- Guides the sliding end of a tractor's front leaf spring. One roller bears on top of the leaf; a second below it stops the axle dropping when the tractor is jacked up.
- Datum: the upper bolt's axis. The leaf's top face is 15.1 mm below it at rest; the leaf is 8 mm thick and 60 wide. The lower bolt is 42 mm below the upper.
- Each bolt clamps a steel sleeve, 22 mm outside and 62 long, between the hanger's walls. The roller turns on that sleeve, in grease.
- The upper one carries up to 14.5 kN, at full bump in a hard stop; the lower one only the hanging axle.
- The leaf slides a few millimetres as it flexes, in mud and salt.
- 600 a year for both places.

The leaf's rest position gives the outside: 2 × 15.1 = 30.2 mm. The same roller below leaves 42 − 30.2 − 8 = 3.8 mm under the leaf, so it stays free in normal running and catches only when the axle hangs. One piece serves both places.

The bore is 22.25 mm, which leaves 0.25 mm for grease on the sleeve. At 61 mm long, the roller is 1 mm shorter than the sleeve, so the bolt clamps the sleeve and the roller stays free. It still covers the leaf's full 60 mm.

On the sleeve, 14.5 kN makes about 11 MPa. The line where the leaf presses is harsher: about 240 N/mm, or some 760 MPa of contact pressure. Under a line contact, steel starts to flow at about 1.7 times its yield point: 400 MPa for mild steel, and some 520 MPa for plain C45 bar, which yields at about 305 in this size. Both fall short, C45 by some 240 MPa, so the roller must be made of 42CrMo4, bought quenched and tempered: it yields at 750 MPa in this size and stands about 1,275. It is a plain ring turned from bar, then zinc-plated against salt.

The model, in CadQuery:

```python
"""Spring roller."""

import cadquery as cq

FRONT_R = 290
BUSH_FLANGE = 3.9
BEAM = (60, 100, 8)
BEAM_Z = FRONT_R + BUSH_FLANGE + 1
BEAM_TOP = BEAM_Z + BEAM[1] / 2
LEAF_T = 8
LEAVES = 5
LEAF_SLIPPER = -315
LEAF_CAMBER = 22
HANGER_Z = 422
ROLLER_BORE = 22.25
ROLLER_L = 61

SPRING_TOP = BEAM_TOP + LEAVES * LEAF_T


def leaf_line(x):
    """The top of the main leaf as it stands under the tractor's weight."""
    return SPRING_TOP + LEAF_CAMBER * min(max(abs(x) - 55, 0) / 245, 1) ** 1.5


result = (
    cq.Workplane("XY")
    .circle(HANGER_Z - leaf_line(LEAF_SLIPPER))
    .circle(ROLLER_BORE / 2)
    .extrude(ROLLER_L / 2, both=True)
)
```
